Each of the two eyepieces of a microscope ends in a screwed cap that holds the lens next to the eye.

- Eyepiece: internal thread 17 x 0.5 mm, 5 mm deep, in a flat flange 31.2 mm across. The flange's face is the datum, and the cap must pull up flat on it.
- Lens: plano-convex, 11.94 mm across, with a rim 1.2 mm thick. It goes in from below, flat side up, and that flat face must lie 2 mm above the datum. It is cemented.
- The lens must be kept from the observer's brow and from fingers laid on the eyepiece.
- The user unscrews the cap by hand to clean inside.
- Two per microscope, so 600 a year.

The lens has to sit true to the thread, so I turn bore, seat and thread in one chucking. Aluminium keeps the weight down at the very top of the instrument.

The bore is 12 mm and runs up from below to a ledge 2 mm above the shoulder. The lens's flat face rests on that ledge, which fixes its height whatever the cement does.

Above the ledge the opening narrows to 8 mm, and the cap is 3.5 mm high. The glass thus lies 1.5 mm below the top, out of reach of a brow or a flat finger. The upper edge is rounded to 0.5 mm.

The thread is 4 mm long in a hole of 5, so the shoulder always closes first, and a relief of 1.1 mm beside the shoulder lets it seat flat. Below the lens the wall is still about 2.1 mm at the thread's core. The head is 20 mm across, to be gripped by its rim above the eyepiece's flange.

The part in build123d (millimetres):

```python
"""Eye cap."""

from build123d import *

FINE = 0.5  # pitch of the instrument threads
RELIEF = 1.1
EYE_THREAD = 17


def outline(*corners):
    """A polygon; a third number rounds that corner."""
    with BuildSketch() as sketch:
        Polygon(*[c[:2] for c in corners], align=None)
        for u, v, radius in (c for c in corners if len(c) == 3):
            fillet(sketch.vertices().sort_by_distance((u, v, 0))[0], radius)
    return sketch.sketch


def turned(*corners, mode=Mode.ADD):
    """Revolves corners (r, z) about the z axis."""
    revolve(Plane.XZ * outline(*corners), Axis.Z, mode=mode)


def threaded(d, pitch, tip, shoulder):
    """Corners of a male thread from its chamfered tip to the relief at its shoulder."""
    way, core = (1 if shoulder > tip else -1), d / 2 - 0.7 * pitch
    relief = shoulder - way * RELIEF
    return [(core, tip), (d / 2, tip + way * 0.7 * pitch), (d / 2, relief), (core, relief), (core, shoulder)]


with BuildPart() as cap:
    turned((6, -4), *threaded(EYE_THREAD, FINE, -4, 0), (10, 0), (10, 3.5, 0.5), (4, 3.5), (4, 2), (6, 2))

result = cap.part
```
